We need the bearing hub at the end of a jib's inner arm, about which the outer arm folds by hand. Taking the upper face of the outer arm's lower fork plate as zero, the inner arm's 120 mm square tube lies from 15 to 135 mm and the upper fork plate begins at 198 mm; a friction ring of 80 to 128 mm diameter rubs on the hub's top and needs 19 mm under that plate. A 50 mm pin runs in two opposed taper roller bearings, 50 × 80 × 20, behind lip seals of 60 × 80 × 8. The outer arm loads the joint with 4.6 kN m in the proof test and 10.7 kN m in a snag, in grinding dust; it must be possible to grease it, without blowing out the seals or wetting the friction ring. Yearly need: 150.

Between the forks, 198 mm less 19 for the friction ring and 2 of clearance leaves a hub 177 mm long. That sets the bearings' outer faces 145 mm apart. Their pressure centres lie about 2 mm further in, so a snag puts 10.7 / 0.141 = 76 kN across each. The hub stands 13 mm out under the tube, which gives room for an 8 mm weld fillet.

The outside is 150 mm, because the top face must carry the whole 128 mm friction ring. The bore has a seat 36 mm deep at each end, 79.94 mm across to grip the bearings, with a 70 mm throat whose shoulders locate them. Each seal sits 4 mm down, and the well above the upper one catches what weeps.

A nipple at mid-height feeds both bearings. A relief valve between each bearing and its seal lets grease out at the side, away from the friction face.

It is turned from heavy S355 tube, and the seats are bored after welding, since the weld pulls them out of round.

The model, in CadQuery:

```python
"""Elbow hub. z = 0 is its lower end, 2 mm above the lower fork plate's upper face; the inner arm's tube meets it from -x."""

import cadquery as cq

PITCH = {3: 0.5, 4: 0.7, 5: 0.8, 6: 1, 8: 1.25, 10: 1.5, 12: 1.75, 16: 2, 20: 2.5}
NIPPLE_M, NIPPLE_THREAD = 6, 10  # DIN 71412 grease nipples, and the relief valves
HUB_PRESS = 0.06
ELBOW_HUB_D = 150
ELBOW_HUB_L = 177
TAPER = (50, 80, 20)
TAPER_INSET = 16
ELBOW_THROAT = 70
RELIEF_INSET = 16.5  # a relief valve lies between each bearing and its seal
ELBOW_PORTS = [(-1, ELBOW_HUB_L / 2), (1, RELIEF_INSET), (1, ELBOW_HUB_L - RELIEF_INSET)]  # side and height of the nipple, and of the valves

stock = 0.0

seat, throat, depth = (TAPER[1] - HUB_PRESS) / 2 - stock, ELBOW_THROAT / 2, TAPER_INSET + TAPER[2]

hub = (
    cq.Workplane("XY")
    .circle(ELBOW_HUB_D / 2)
    .extrude(ELBOW_HUB_L)
    .edges("%CIRCLE")
    .chamfer(1.5)
    .faces(">Z")
    .workplane()
    .cboreHole(2 * throat, 2 * seat, depth)
    .faces("<Z")
    .workplane()
    .hole(2 * seat, depth)
    .faces("<Z or >Z")
    .edges(cq.selectors.RadiusNthSelector(0))
    .chamfer(1 + stock)
)

for side, z in ELBOW_PORTS:
    port = cq.Workplane(cq.Plane(origin=(0, side * ELBOW_HUB_D / 2, z), xDir=(1, 0, 0), normal=(0, side, 0)))
    hub = hub.cut(port.circle(NIPPLE_M / 2).extrude(-NIPPLE_THREAD))
    hub = hub.cut(port.circle((NIPPLE_M - PITCH[NIPPLE_M]) / 2).extrude(-(ELBOW_HUB_D / 2 - throat + 3)))

result = hub
```
